Design the bar that fixes one jaw of a stone clamp at a chosen distance from the frame. One end is fixed to the jaw's steel web, which is the datum. The bar runs level through a guide on the frame, 80 mm long and 32 mm square inside, with an upright 12 mm lock pin through its middle. In the usual setting that pin is 255 mm from the web. Users must be able to bring the jaw 100 mm in or 250 mm out in 50 mm steps, by hand, and must not be able to push it beyond either end or pull it off. Gripping loads the jaw with 22 kN, shared by two such bars. It works in sand and rain; 300 a year.

Each bar carries 11 kN in tension. A 30 × 30 × 3 tube in S355 slides in the guide with 1 mm of play a side. Across a pin hole it keeps about 227 mm², so the stress is 48 N/mm². The pin presses on two 3 mm walls with 11 000 / (2 × 3 × 12) = 153 N/mm².

Eight upright holes of 12.3 mm, from 155 to 505 mm, give the eight settings. Two 8 mm holes, at 111 and 549 mm, take spring pins that stand proud and meet the guide's ends exactly at the last settings. They stop the jaw with the lock pin's holes in line.

The second stop pin sets the length: 570 mm leaves 21 mm behind it. The tube is sawn and drilled in a jig, so that both bars of a jaw match.

The model, in build123d:

```python
"""Span bar, drawn along z from the jaw's web at z = 0; on the clamp it lies level, with y pointing up."""

from build123d import *

PIN_PLAY = 0.3
SOCKET_L = 80
KNEE_X = 447
JAW_WEB_T = 12
WEB_X = KNEE_X - JAW_WEB_T
SETTING_PITCH = 50
BAR, BAR_WALL, BAR_PIN = 30, 3, 12
SPAN_L = 570
SPAN_PIN_X = -180
SPAN_OUT, SPAN_IN = 250, 100
BAR_STOP = 8
SPAN_STOPS = [SPAN_PIN_X - (SOCKET_L + BAR_STOP) / 2 - SPAN_IN, SPAN_PIN_X + (SOCKET_L + BAR_STOP) / 2 + SPAN_OUT]
WAYS = {"+X": (1, 0, 0), "-X": (-1, 0, 0), "+Y": (0, 1, 0), "-Y": (0, -1, 0), "+Z": (0, 0, 1), "-Z": (0, 0, -1)}
ACROSS = {"+X": "+Y", "-X": "-Y", "+Y": "-X", "-Y": "+X", "+Z": "+X", "-Z": "+X"}


def at(x=0, y=0, z=0, axis="+Z", across=None):
    """A place whose own z runs along axis; on a level axis its own y points up."""
    return Location(Plane((x, y, z), x_dir=WAYS[across or ACROSS[axis]], z_dir=WAYS[axis]))


def box_section(width, height, wall):
    with BuildSketch() as sketch:
        RectangleRounded(width, height, 2 * wall)
        RectangleRounded(width - 2 * wall, height - 2 * wall, wall, mode=Mode.SUBTRACT)
    return sketch.sketch


def through(d, length, *places):
    """Cuts a hole that reaches half its length to either side of each place."""
    with Locations(*places):
        Cylinder(d / 2, length, mode=Mode.SUBTRACT)


with BuildPart() as part:
    extrude(box_section(BAR, BAR, BAR_WALL), SPAN_L)
    through(BAR_PIN + PIN_PLAY, BAR, *[at(0, 0, WEB_X + SPAN_PIN_X + step, "+Y") for step in range(-SPAN_IN, SPAN_OUT + 1, SETTING_PITCH)])
    through(BAR_STOP, BAR, *[at(0, 0, WEB_X + x, "+Y") for x in SPAN_STOPS])

result = part.part
```
